- Column plate at the front of a welded ram; a milling head slides up and down on it.
- Datum: the ram's underside (z 0) and middle.
- Behind and beside it: two side plates, 194 mm apart, with tops at z 310.
- On its front: two bars 25.4 mm wide, 120 apart, welded on up to z 630. They carry the head's rails.
- Between the bars: a ball screw, supports at z 40 to 60 and 540 to 567, motor bracket feet at 582 to 630. The motor stands above.
- On its back: two cover brackets, each with four M6 screws on 24 × 30 mm, centred at z 366 and 582.
- Load: cut and head bend it with about 200 N m just above the side plates.
- Screw and rails must be parallel.
- 150 a year.

One flat plate can back both rail bars and the screw between them. It is laser-cut from 19.05 mm S235.

Up to z 310 it is 194 mm wide and fills the space between the side plates, to which it is welded. Above them only the rail bars need backing. It narrows to 146 mm by z 334, which just covers their outer edges, and goes on to z 630.

The narrow part is the weakest, at z 351, where two M6 holes leave 134 mm of its width: 200,000 / (134 × 19.05² / 6) = 25 MPa, even if the welded bars are not counted.

The screw's seats are milled 0.5 mm deep after welding, in the same set-up as the rail faces on the bars. That makes screw and rails parallel in depth, as long as the weld has bent the plate by less than this cut; one that is bent more is straightened first. Sideways the seats guide nothing: there the supports are set parallel to the rails with a dial gauge, in the play of their screw holes, and then tightened. Holes for supports, motor bracket and cover brackets are tapped through the plate.

The part in FreeCAD (millimetres):

```python
"""Upright."""

import FreeCAD as App
import Part
from FreeCAD import Vector


def grid(pitch_u, pitch_v, *centres):
    """The four corners of a rectangle about each centre."""
    return [(u + a * pitch_u / 2, v + b * pitch_v / 2) for u, v in centres or [(0, 0)] for a in (-1, 1) for b in (-1, 1)]


def both(*points):
    """Each point and its mirror image across the first coordinate."""
    return [(side * u, v) for side in (-1, 1) for u, v in points]


def moved(points, du, dv):
    return [(u + du, v + dv) for u, v in points]


PLATE_19 = 19.05
SKIM = 0.5  # what is milled off a plate to give a seat
Y_TRAVEL = 400
OVERRUN = 5  # from each limit switch on to the rubber stop
NUT_L = 50
PAD_L = 10
SCREW_L = Y_TRAVEL + NUT_L + 2 * (PAD_L + OVERRUN)
FLOATING_L = 20
FIXED_HOLES, FLOATING_HOLES = both((27, 6), (27, 21)), both((27, FLOATING_L / 2))
BRACKET_SIDE = 90
BRACKET_T = 14
BRACKET_AT = 90
BRACKET_HOLES = both((36, -36), (36, -12))
DRIVE_SEAT_W, DRIVE_SEAT_LAP, DRIVE_SEAT_R = BRACKET_SIDE + 2, 3, 9  # supports and bracket stand on seats that are milled with those of the rails
RAM_HALF = 97
UPRIGHT_H, UPRIGHT_HALF = 630, 73
GUSSET_H = 310
Z_SHOULDER = UPRIGHT_H - BRACKET_AT
STIRRUP_Z = (366, 582)
STIRRUP_HOLES = grid(24, 30)


def holes(points, d, start, end):
    return [Part.makeCylinder(d / 2, end - start, Vector(x, start, z), Vector(0, 1, 0)) for x, z in points]


def rounded(width, height, radius, z, start, end):
    """A block along Y with rounded corners, centred on x = 0 and standing on z."""
    depth = end - start
    block = Part.makeBox(width, depth, height, Vector(-width / 2, start, z))
    corners = [e for e in block.Edges if abs(e.Length - depth) < 1e-6]
    return block.makeFillet(radius, corners)


def drive_seats(shoulder, face, seat):
    """Seats and tapped holes for the two supports and the motor bracket of a ball screw."""
    tools = []
    for start, length in ((shoulder - SCREW_L - FLOATING_L, FLOATING_L), (shoulder, BRACKET_AT + BRACKET_T)):
        tools.append(rounded(DRIVE_SEAT_W, length + 2 * DRIVE_SEAT_LAP, DRIVE_SEAT_R, start - DRIVE_SEAT_LAP, face, seat))
    tools += holes(moved(FIXED_HOLES, 0, shoulder) + moved(FLOATING_HOLES, 0, shoulder - SCREW_L - FLOATING_L), 5, 0, PLATE_19)
    tools += holes(moved(BRACKET_HOLES, 0, shoulder + BRACKET_AT), 6, 0, PLATE_19)
    return tools


def make_upright():
    edge = [(RAM_HALF, 0), (RAM_HALF, GUSSET_H), (UPRIGHT_HALF, GUSSET_H + 24), (UPRIGHT_HALF, UPRIGHT_H)]
    corners = [Vector(x, 0, z) for x, z in edge + [(-x, z) for x, z in edge[::-1]]]
    upright = Part.Face(Part.makePolygon(corners + corners[:1])).extrude(Vector(0, PLATE_19, 0))
    for tool in drive_seats(Z_SHOULDER, 0, SKIM):
        upright = upright.cut(tool)
    for tool in holes([point for z in STIRRUP_Z for point in moved(STIRRUP_HOLES, 0, z)], 6, 0, PLATE_19):
        upright = upright.cut(tool)
    return upright.removeSplitter()


result = make_upright()
Part.show(result)
```
